This piece closes the front of a rack UPS and joins its chassis to the rack ears. Datum: case underside, mid-width, front face; x across, z up, mm.

- Case sides: inner faces 429.6 apart, with one M4 screw through each at z 130, 11 behind the front. Cover underside: z 262.8, M4 screws at x ±120 and ±200, 10 behind the front.
- Battery modules 94 x 127 stand on z 1.2 at x ±55.7 and ±152.3 and slide out forwards. Steel dividers end behind it at x ±7.4.
- Door screws M4: (0, 30), (0, 74), (±204.3, 52).
- Ear screws M4, through the case sides, 22 behind the front: z 65.8 and 199.1, each also ±40.
- Three 92 mm fans behind: x -62, 42, 146, z 200, holes 82.5 square.
- Two bezels, centred at z 65.8 and 199.1: hooks 14 wide, outer faces at x ±207, ±42 from centre; 4 mm pegs at x ±205.5, 56 below centre.
- Display bracket: M3 at (-140, 184.1) and (-180, 214.1), cable between.

The ears carry 480 N. No finger may reach the fans. 2,000 a year.

The frame has to hold threads on its front, top and sides, and let four modules out. I punch it from 1.2 mm mild steel and bend it, uncoated, so that it can be welded to the dividers and painted with the chassis.

Two openings, each 192 mm wide, open at the floor and reaching up to z 129.5, pass two modules each. Between them stands a 16 mm post, which takes the middle door screws and is stitched to the dividers behind it.

The sides turn back 32 mm, so the ear screws at 22 mm have 10 mm of metal behind them. The top turns back 18 mm under the cover. An M4 thread in 1.2 mm has under two turns, so each is an extruded collar 2.4 mm deep, with more than three.

In front of each fan I punch 6.35 mm squares at a pitch of 7.65: 69% open, and too small for a finger. Each bezel gets one round peg hole and one slot, so that its length may vary.

The part in FreeCAD (millimetres):

```python
"""Front frame. y runs forward from the case's rear, so the brief's front face lies at y = 655."""

import math
import FreeCAD as App
import Part
from FreeCAD import Vector

T = 1.2
BEND = 2 * T  # outside radius
COLLAR_H = 1.2  # extruded and tapped collars
FLANGE = 18
HALF = 216
INNER = HALF - T
FLAT = INNER - BEND  # half width of an inner panel between its bends
FRONT = 655
UPS_H = 264
DECK = 138
U = 44.45
U_GAP = 1.8
LOW_Z, MID_Z = (n * U - U_GAP / 2 for n in (1.5, 4.5))  # middles of the lower two bezels
EAR_HOLES = (-40, 0, 40)
EAR_HOLE_Y = 22
LATCH_X = 207
LATCH_W = 14
LATCHES = (-42, 42)
PEG_D, PEG_X, PEG_Y = 4, 205.5, -56  # two pegs locate each bezel
PEG_HOLE, PEG_SLOT = PEG_D + 0.6, PEG_D + 3  # one stands in a hole, the other in a slot that takes up the shrinkage
DISPLAY_X = -160
CABLE_HOLE = 14
VENT = 6.35
VENT_PITCH = 7.65
TRAY_W = 94
TRAY_H = 127
BAY_W, POST = TRAY_W + 1.4, 8
DOOR_Z = 52
DOOR_HOLES = [(0, 22), (204.3, 0)]
FAN_X, FAN_Z = (-62, 42, 146), 200
FAN_SIZE, FAN_HOLES = 92, 82.5


def grid(nx, ny, px, py):
    return [((i - (nx - 1) / 2) * px, (j - (ny - 1) / 2) * py) for i in range(nx) for j in range(ny)]


FRAME_SCREWS = [(FRONT - 11, 130)]
COVER_FRONT_SCREWS = [(x, FRONT - 10) for x in (-200, -120, 120, 200)]
EAR_SCREWS = [(FRONT - EAR_HOLE_Y, z + k) for z in (LOW_Z, MID_Z) for k in EAR_HOLES]
DISPLAY_SCREWS = [(DISPLAY_X + 20, MID_Z - 15), (DISPLAY_X - 20, MID_Z + 15)]
FAN_SCREWS = [(x + i, FAN_Z + j) for x in FAN_X for i, j in grid(2, 2, FAN_HOLES, FAN_HOLES)]
DOOR_SCREWS = [(s * x, DOOR_Z + s * z) for s in (1, -1) for x, z in DOOR_HOLES]


def collars(body, points, direction, d):
    """Tapped collars that start at the outer face of the sheet."""
    depth = T + COLLAR_H
    body = body.fuse([Part.makeCylinder((d + T) / 2, depth, p, direction) for p in points])
    return body.cut([Part.makeCylinder(d / 2, depth, p, direction) for p in points])


# outer face of the front, with x and z as its coordinates and the metal behind it
BACK = Vector(0, -1, 0)


def front_rect(x, z, w, h):
    return Part.makeBox(w, T, h, Vector(x - w / 2, FRONT - T, z - h / 2))


def front_disc(x, z, d):
    return Part.makeCylinder(d / 2, T, Vector(x, FRONT, z), BACK)


def front_slot(x, z, length, d):
    a, r = (length - d) / 2, d / 2
    right_low, right_high = Vector(x + a, FRONT, z - r), Vector(x + a, FRONT, z + r)
    left_low, left_high = Vector(x - a, FRONT, z - r), Vector(x - a, FRONT, z + r)
    wire = Part.Wire([
        Part.Arc(right_low, Vector(x + a + r, FRONT, z), right_high).toShape(),
        Part.makeLine(right_high, left_high),
        Part.Arc(left_high, Vector(x - a - r, FRONT, z), left_low).toShape(),
        Part.makeLine(left_low, right_low),
    ])
    return Part.Face(wire).extrude(BACK * T)


def frame_block(inset):
    """Block with rounded upright front edges, inset at the front and the sides."""
    half, front = INNER - inset, FRONT - inset
    box = Part.makeBox(2 * half, 32 - inset, UPS_H - FLANGE - 0.5 - 3.6, Vector(-half, FRONT - 32, 3.6))
    edges = [e for e in box.Edges if e.CenterOfMass.y > front - 0.01 and abs(e.CenterOfMass.x) > half - 0.01]
    return box.makeFillet(BEND - inset, edges)


def flange_block(inset):
    """Block with a rounded top front edge, inset at the front and the top."""
    front, top = FRONT - inset, UPS_H - T - inset
    box = Part.makeBox(2 * FLAT, FLANGE - inset, top - DECK, Vector(-FLAT, FRONT - FLANGE, DECK))
    edges = [e for e in box.Edges if e.CenterOfMass.y > front - 0.01 and e.CenterOfMass.z > top - 0.01]
    return box.makeFillet(BEND - inset, edges)


frame = frame_block(0).cut(frame_block(T))
top_flange = flange_block(0).cut(flange_block(T))
frame = frame.fuse(top_flange).removeSplitter()

# tray bays on both sides of the middle post
bay_w, bay_h = 2 * BAY_W + T, TRAY_H + 2.5
frame = frame.cut([front_rect(s * (POST + bay_w / 2), bay_h / 2, bay_w, bay_h) for s in (-1, 1)])
frame = frame.fuse(front_rect(0, (T + 10) / 2, 2 * POST, 10 - T)).removeSplitter()

# screw collars
for s in (-1, 1):
    side = [Vector(s * INNER, y, z) for y, z in FRAME_SCREWS + EAR_SCREWS]
    frame = collars(frame, side, Vector(-s, 0, 0), 4)
frame = collars(frame, [Vector(x, y, UPS_H - T) for x, y in COVER_FRONT_SCREWS], Vector(0, 0, -1), 4)
frame = collars(frame, [Vector(x, FRONT, z) for x, z in DOOR_SCREWS], BACK, 4)
frame = collars(frame, [Vector(x, FRONT, z) for x, z in DISPLAY_SCREWS], BACK, 3)

frame = frame.cut(front_disc(DISPLAY_X, MID_Z, CABLE_HOLE))

# bezel seats
latches = [(s * (LATCH_X - 1.8), z + k) for z in (LOW_Z, MID_Z) for s in (-1, 1) for k in LATCHES]
frame = frame.cut(
    [front_rect(x, z, 3.8, LATCH_W + 0.6) for x, z in latches]
    + [front_disc(-PEG_X, z + PEG_Y, PEG_HOLE) for z in (LOW_Z, MID_Z)]
    + [front_slot(PEG_X, z + PEG_Y, PEG_SLOT, PEG_HOLE) for z in (LOW_Z, MID_Z)]
)

# fan seats
count = round(FAN_SIZE / VENT_PITCH)
vents = [p for p in grid(count, count, VENT_PITCH, VENT_PITCH) if math.hypot(*p) < FAN_SIZE / 2 - 3]
frame = frame.cut(
    [front_rect(x + i, FAN_Z + j, VENT, VENT) for x in FAN_X for i, j in vents]
    + [front_disc(x, z, 5.8) for x, z in FAN_SCREWS]
)

result = frame.removeSplitter()
Part.show(result)
```
